We need an upright that braces a cylinder cradle inside a drone's equipment cage. It stands between two flat decks, each 3 mm thick, whose inner faces are 146 mm apart.

Take the post's centre line as datum. Each deck has two slots, 3.4 x 6.4 mm, centred 10 mm to either side along the cylinder's axis, and a 3.2 mm hole for an M3 x 12 screw on the centre line. The cradle is a 3 mm plate that meets the post at right angles on that same line. Its edge carries a tongue 90 mm high and 3 mm long, centred between the decks. Next to each deck, that edge is cut back by 2.5 mm over a height of 10 mm, which leaves room for a nut in the post.

The cylinder weighs 1.4 kg and sits in two cradles at mid-height. Allow for three times its weight along its axis, so 21 N per post. Dry air, some vibration. Ten a year.

The cradle is a thin plate that would tip along the cylinder's axis, so the post is a second plate square to it, 32 mm wide in that direction. I laser-cut it from 3 mm phenolic laminate. The cradle's tongue passes through its middle and leaves a strip 14.3 mm wide on each side. Even if one strip took the 21 N alone, at mid-height of a 146 mm span, bending would be only about 7.5 MPa.

A slot of 3.4 x 90.4 mm takes the cradle's tongue with 0.4 mm of play. Two 6 mm tabs at each end fill the decks' thickness and locate the post.

The sheet is too thin to tap in its edge. Each end therefore has a T-slot: 3.2 mm wide and 10 mm deep for the screw, with a 5.9 x 2.8 mm pocket that holds a plain M3 nut. The pocket starts 3.5 mm from the edge, and that strip takes the screw's pull. Between T-slot and tongue slot, 17.8 mm stays solid.

CAD program (CadQuery, mm):

```python
"""Cradle post."""

import cadquery as cq

CLEAR = {2: 2.2, 2.5: 2.7, 3: 3.2}
NUT_AF = 5.5
NUT_H = 2.4
CAGE_T = 3
CAGE_H = 146
POST_W = 32
POST_TAB_W = 6
POST_TAB_Y = 10
SPINE_H = 90
TAB_PLAY = 0.4
T_SLOT_DEPTH, T_NUT_DEPTH = 10, 3.5


def tabs_and_t_slots(body, tabs, tab_w, screws):
    """On both ends of an upright, whose height runs along y from 0."""
    for end, inward in ((0, 1), (CAGE_H, -1)):
        slot_y = end + inward * T_SLOT_DEPTH / 2
        nut_y = end + inward * (T_NUT_DEPTH + (NUT_H + TAB_PLAY) / 2)
        body = (
            body.pushPoints([(x, end) for x in tabs])
            .rect(tab_w, 2 * CAGE_T)
            .extrude(CAGE_T)
            .pushPoints([(x, slot_y) for x in screws])
            .rect(CLEAR[3], T_SLOT_DEPTH)
            .cutBlind(CAGE_T)
            .pushPoints([(x, nut_y) for x in screws])
            .rect(NUT_AF + TAB_PLAY, NUT_H + TAB_PLAY)
            .cutBlind(CAGE_T)
        )
    return body


slot_x = 0

post = (
    cq.Workplane("XY")
    .pushPoints([(0, CAGE_H / 2)])
    .rect(POST_W, CAGE_H)
    .extrude(CAGE_T)
    .pushPoints([(slot_x, CAGE_H / 2)])
    .rect(CAGE_T + TAB_PLAY, SPINE_H + TAB_PLAY)
    .cutBlind(CAGE_T)
)
post = tabs_and_t_slots(post, [-POST_TAB_Y, POST_TAB_Y], POST_TAB_W, [0])

result = post
```
